A laser scanner spins on top of a robot vacuum and needs a roof that takes knocks from furniture yet lets it see all round. Measured from the deck's top face and the scanner's axis, the scanner's head is 70 mm across and 18 mm high; its beams fill the band from 6.5 to 14.5 mm up, and at most 40° of the circle may be shaded. A ring 93 mm across and 6 mm high stands round it on the deck, which is 2.5 mm thick and has four 2.9 mm holes at a radius of 41.3 mm, at 45°, 135°, 225° and 315°, each in a flat 5.7 mm across. Nothing may rise more than 38 mm above the deck, and the robot can drive the roof's edge against a sofa with 25 N. We need 60,000 a year for indoor use.

The roof has to stand clear of the spinning head on supports that hide little of the view. I mould it in ABS as one piece: a 2 mm crown with a short skirt, and four legs that land on the deck's flats.

- The crown's underside is 21 mm above the deck, 3 mm over the head. Its top is at 23 mm.
- The skirt matches the 93 mm ring and ends 15 mm up, just above the beams.
- Each leg is 5.4 mm thick at its foot and shades about 8°, so the four take 32°. They clear the head by more than 3 mm.
- With 25 N shared by four legs 20 mm long, each root sees 6.25 × 20 / 15 = 8 MPa, which ABS bears easily.
- Ribs 3 mm thick tie the legs to the skirt, above the beams.
- Each leg is cored from below for a 2.6 mm thread-forming screw, so no screw shows. Legs and holes are drawn straight, without slides.

CAD program (FreeCAD, mm):

```python
"""Turret cap. z = 0 is the floor under the robot; the deck's top face lies at z = 77 (DECK), and the scanner's axis is the z axis."""

from math import atan2, cos, degrees, radians, sin, tan

import FreeCAD as App
import Part
from FreeCAD import Vector

DRAFT = 0.7
LEAST_DRAFT = 0.55
PILOT = {2.2: 1.7, 2.6: 2.0, 3: 2.3}  # cored holes for thread-forming screws
TOP = 80
GLASS_T = 3
DECK = TOP - GLASS_T
TURRET_R, TURRET_TOP, TURRET_WINDOW = 46.5, 100, (83, 92)
LEG_R = 41.3
LEGS = [(LEG_R * cos(radians(a)), LEG_R * sin(radians(a))) for a in (45, 135, 225, 315)]


def slab(xs, ys, z0, z1, angle=DRAFT):
    """A drafted block between two x and two y."""
    inset = (z1 - z0) * tan(radians(angle))
    # a wedge tapers along its y axis, so it is made lying down and then stood up
    block = Part.makeWedge(
        xs[0], z0, -ys[1], -ys[1] + inset, xs[0] + inset,
        xs[1], z1, -ys[0], -ys[0] - inset, xs[1] - inset,
    )
    return block.rotated(Vector(0, 0, 0), Vector(1, 0, 0), 90)


def post(spot, d, z0, z1, angle=DRAFT):
    """A drafted round boss or core, d across at z0."""
    high = abs(z1 - z0)
    return Part.makeCone(d / 2, d / 2 - high * tan(radians(angle)), high, Vector(*spot, z0), Vector(0, 0, z1 - z0))


def pilot(spot, screw, mouth, floor):
    """A deep cored hole for a thread-forming screw; it has its size where the screw ends."""
    return post(spot, PILOT[screw] + 0.1, mouth, floor, LEAST_DRAFT)


def turned(points):
    """A profile of (r, z) revolved about the z axis."""
    corners = [Vector(r, 0, z) for r, z in points]
    face = Part.Face(Part.makePolygon(corners + corners[:1]))
    return face.revolve(Vector(0, 0, 0), Vector(0, 0, 1), 360)


def about(middle, width):
    return middle - width / 2, middle + width / 2


low = TURRET_WINDOW[1]
cap = turned([(0, TURRET_TOP), (42, TURRET_TOP), (TURRET_R - 0.1, TURRET_TOP - 3), (TURRET_R, low), (TURRET_R - 2, low), (TURRET_R - 2.1, TURRET_TOP - 4.1), (41.4, TURRET_TOP - 2), (0, TURRET_TOP - 2)])
posts = [post(s, 5.4, DECK, TURRET_TOP - 1.6, -DRAFT) for s in LEGS]
rib = slab((LEG_R, TURRET_R - 1), about(0, 3), low, TURRET_TOP - 2.6, -DRAFT)
ribs = [rib.rotated(Vector(0, 0, 0), Vector(0, 0, 1), degrees(atan2(y, x))) for x, y in LEGS]
cap = cap.fuse(posts + ribs).removeSplitter()
cap = cap.cut([pilot(s, 2.6, DECK, TURRET_TOP - 2) for s in LEGS])

result = cap
Part.show(result)
```
